An electric arm on an underwater vehicle stands on a bracket. Its base closes the lowest joint's housing, carries the whole arm and houses one motor driver. Datum: the housing's rim; heights are positive into the housing.

- Housing 66 outside, bore 60, with a wider mouth of 60.8 for the first 8.4; six holes for M4 screws at 5.5, a 4 mm notch for a dowel at 3, O-ring at 10.5.
- Bracket below, 10 thick: four M6 × 18 screws on a 48 circle, and a 24 mm hole on the axis.
- Bulkhead connector 7/16-20 UNF on the axis, from below, thread 12 long.
- Driver board of 42 on two M3 posts 35 apart, 6 high; two soft pads at 17.2 from the axis carry its heat into the base.
- Load: 25 N m of tilt and 37 N m of twist.
- 3 MPa of sea water; 30 a year.

The tilt of 25 N m sets the plug's length. It enters the housing by 15, so the fit between plug and bore takes the tilt and the six M4 screws mainly keep it in. The twist goes to a 4 mm dowel in the housing's notch: 37 N m at 30 mm is 1,230 N, or 98 MPa in shear, even if the screws carried nothing.

Below the rim are 14 mm of solid metal. They hold the connector's thread and four M6 threads, 9.6 deep for screws that reach 8. With the screws 34 apart, the tilt pulls about 370 N on each.

Inside, the board's underside is level with the plug's end, at 15. Its posts and pads stand in a recess of 50, on a floor at 9. From there the heat flows through the metal to the water. A well of 24 under the board gives the connector's wires room.

The piece is 6061-T6, turned in two set-ups, drilled in a jig and hard anodised: light, a good conductor, and round throughout.

The part in OpenSCAD (millimetres):

```openscad
// Arm base.

$fn = 96;
eps = 0.01;

BULKHEAD_THREAD = 11.11;  // 7/16-20 UNF
STUD = 6;
DRIVER_PCD = 35;
JOINT_D = 66;
JOINT_BORE = 60;
PIN_PRESS = 0.02;
SPIGOT = 9;
SLIP = 0.05;
// a plug that carries the arm: its length, O-ring and screws from the shoulder
LONG_SPIGOT = 15;
LONG_RING_IN = 10.5;
LONG_SCREW_IN = 5.5;
KEY = [4, 8];
KEY_IN = 3;
KEY_ANGLE = 60;
// a plug's bore is wider as far as its screw holes go, and squeezes the O-ring on a 20 degree ramp behind them
RELIEF = 0.8;
RAMP = 1.1;
BASE_T = 14;
BASE_PCD = 48;
PITCH = [[3, 0.5], [4, 0.7], [6, 1]];

EDGE = 0.4;      // chamfer on square outside corners
TIP_EDGE = 0.3;  // chamfer on the plug's tip
CORD = 1.5;      // O-ring cord, squeezed by a fifth
SKIRT_D = 50;
RECESS_D = 24;

// Places on a bolt circle.
module circle_of(pcd, z, count, start = 0) {
    for (k = [0 : count - 1])
        rotate([0, 0, start + k * 360 / count])
            translate([pcd / 2, 0, z])
                children();
}

// Places on a cylinder, looking outward.
module round_about(d, z, count = 4, start = 45) {
    circle_of(d, z, count, start)
        rotate([0, 90, 0])
            children();
}

module drilled(d, depth) {
    translate([0, 0, -depth])
        cylinder(d = d, h = depth + eps);
}

// A blind thread, with its core hole two pitches deeper.
module tapped(m, depth) {
    pitch = lookup(m, PITCH);
    drilled(m, depth);
    drilled(m - pitch, depth + 2 * pitch);
}

module reamed(d, depth) {
    drilled(d, depth);
    drilled(round((d - 0.2) * 10) / 10, depth + 0.6);
}

// The blind threads and the dowel's seat in the plug.
module link_plug(outside, screw = 8, count = 6) {
    round_about(outside, LONG_SCREW_IN, count, 90)
        tapped(4, screw + 1.1);
    round_about(outside, KEY_IN, 1, -KEY_ANGLE)
        reamed(KEY[0] - PIN_PRESS, KEY[1]);
}

// Half section of the plug: z = 0 is the shoulder, the port lies on the axis.
module base_section(thickness, port) {
    rim = JOINT_D / 2;
    tip = (JOINT_BORE - SLIP) / 2;
    shoulder = (JOINT_BORE + RELIEF - SLIP) / 2;
    root = (JOINT_BORE - 1.6 * CORD) / 2;
    half = CORD * 2 / 3;
    ramp_end = LONG_RING_IN - 1 - 0.2;
    skirt = SKIRT_D / 2;
    recess = RECESS_D / 2;

    polygon([
        [port / 2, -thickness],
        [rim - EDGE, -thickness],
        [rim, -thickness + EDGE],
        [rim, -EDGE],
        [rim - EDGE, 0],
        // spigot with its ramp and O-ring groove
        [shoulder, 0],
        [shoulder, ramp_end - RAMP],
        [tip, ramp_end],
        [tip, LONG_RING_IN - half],
        [root, LONG_RING_IN - half],
        [root, LONG_RING_IN + half],
        [tip, LONG_RING_IN + half],
        [tip, LONG_SPIGOT - TIP_EDGE],
        [tip - TIP_EDGE, LONG_SPIGOT],
        // skirt and recess
        [skirt + EDGE, LONG_SPIGOT],
        [skirt, LONG_SPIGOT - EDGE],
        [skirt, SPIGOT],
        [recess + EDGE, SPIGOT],
        [recess, SPIGOT - EDGE],
        [recess, 0],
        [port / 2, 0]
    ]);
}

difference() {
    rotate_extrude($fn = 192)
        base_section(BASE_T, BULKHEAD_THREAD);

    circle_of(DRIVER_PCD, SPIGOT, 2)
        tapped(3, STUD + 1);

    link_plug(JOINT_D);

    circle_of(BASE_PCD, -BASE_T, 4, 45)
        rotate([180, 0, 0])
            tapped(6, 9.6);
}
```
